- Four of these hold the welded sheet-steel body of a floor cleaning robot down on its deck.
- Datum: the deck's top face, and a fixed M4 nut in it.
- The inner face of the body's upright side, 1.5 mm steel, is 16.5 mm outboard of the nut.
- The screw is an M4 with a flange 9.4 mm across, driven from above.
- The body is a large weldment and may sit 1 mm off in any direction.
- Load: someone may tug the body upward by its edge, with 75 N on each lug. The robot isn't lifted by its body.
- Indoors, splashes.
- 2,000 a year.

An angle does this: one leg flat on the deck under the screw, the other up the body's side, where it is welded before the body is coated. It is laser cut from 2 mm DC01 and takes one bend.

The hole is 6.2 mm for a 4 mm screw, so the body can shift 1.1 mm any way before the screw binds. The 9.4 mm flange still covers the hole.

The foot is 32 wide. From the screw to the upright leg's outer face, where the body pulls, is 16.5 mm, so 75 N bends it with 75 × 16.5 / 17.2 = 72 MPa at the hole, well within mild steel. The upright leg rises 28 mm, which gives the weld length and keeps the side square to the deck. The foot runs 8 mm past the screw's axis.

CAD program (CadQuery, mm):

```python
"""Body lug."""

import cadquery as cq

LOOSE_HOLE = 6.2
BODY_PLAN = (239, -322, 323, 52, 14)
BODY_T = 1.5
BRACKET_T = 2
LUG_X = 221

BODY_IN = BODY_PLAN[0] - BODY_T
FACE_X = BODY_IN - LUG_X

# Bends have an inside radius of BRACKET_T.
lug = (
    cq.Workplane("XZ")
    .moveTo(-8, 0)
    .lineTo(FACE_X - 2 * BRACKET_T, 0)
    .tangentArcPoint((FACE_X, 2 * BRACKET_T), relative=False)
    .lineTo(FACE_X, 28)
    .lineTo(FACE_X - BRACKET_T, 28)
    .lineTo(FACE_X - BRACKET_T, 2 * BRACKET_T)
    .tangentArcPoint((FACE_X - 2 * BRACKET_T, BRACKET_T), relative=False)
    .lineTo(-8, BRACKET_T)
    .close()
    .extrude(16, both=True)
)
lug = lug.cut(cq.Workplane("XY").circle(LOOSE_HOLE / 2).extrude(BRACKET_T))

result = lug
```
